- A bronze nut slides inside an actuator's tube, driven by a lead screw. This piece keeps it from turning, over its whole travel.
- Datum: the nut's lower face at its lowest position, where it touches a housing. It travels 831; the guided part of the nut is 25 long.
- Tube: bore 67, wall 4. The nut is 66.7 across and will be slotted to suit.
- Room inward: the rod's socket, 37 across, follows the nut. Limit switches lie 45 degrees round the tube, so stay within 20 degrees of your own centreline.
- From 817 upward the tube's outside is covered by a clamp.
- Torque on the nut: 53 N m, both ways.
- Greased, sealed from rain. 300 a year.

What's wanted is a long, straight, smooth edge, and drawn key steel comes that way. I take C45 bar, 12 x 8, saw it to 856 and leave its faces as drawn.

The bar runs from 2 to 858, so it clears the housing below and still guides the nut at the top. Its flat back meets the round bore only at its two edges, so its inner face stands 8.5 inward from the tube's wall, 25 from the axis; the nut's slot must be deeper than that. At a mean radius of 29 the torque gives 53 / 0.029 = 1.8 kN; over 8 x 25 mm of flank that is 9 MPa, mild for greased bronze.

Eight M5 threads, 113 apart, take countersunk screws from outside the tube. The first is 15 from the lower end. The last lies at 808, just short of the clamp, and the top 50 mm overhangs it. The threads go right through, which makes them quick to tap in a jig; screws of 12 stop short of the sliding face. Each hole also opens the tube to the rain, which could run along behind the bar's flat back, so the heads are bedded in sealant; the threads get a locker, as the torque reverses.

The model, in CadQuery:

```python
"""Nut key. Its lower end is at z = 0, 2 above the datum; NUT_KEY_Z and NUT_KEY_SCREW_Z count from a point 862 above the datum."""

import cadquery as cq

NUT_KEY_W = 12
NUT_KEY_H = 8
NUT_KEY_Z, NUT_KEY_SCREW_Z = (-860, -4), range(-845, -50, 113)  # the screws end below the trunnion clamp

result = (
    cq.Workplane("XY")
    .rect(NUT_KEY_H, NUT_KEY_W)
    .extrude(NUT_KEY_Z[1] - NUT_KEY_Z[0])
    .copyWorkplane(cq.Workplane("YZ", origin=(NUT_KEY_H / 2, 0, 0)))
    .pushPoints([(0, z - NUT_KEY_Z[0]) for z in NUT_KEY_SCREW_Z])
    .hole(5)
)
```
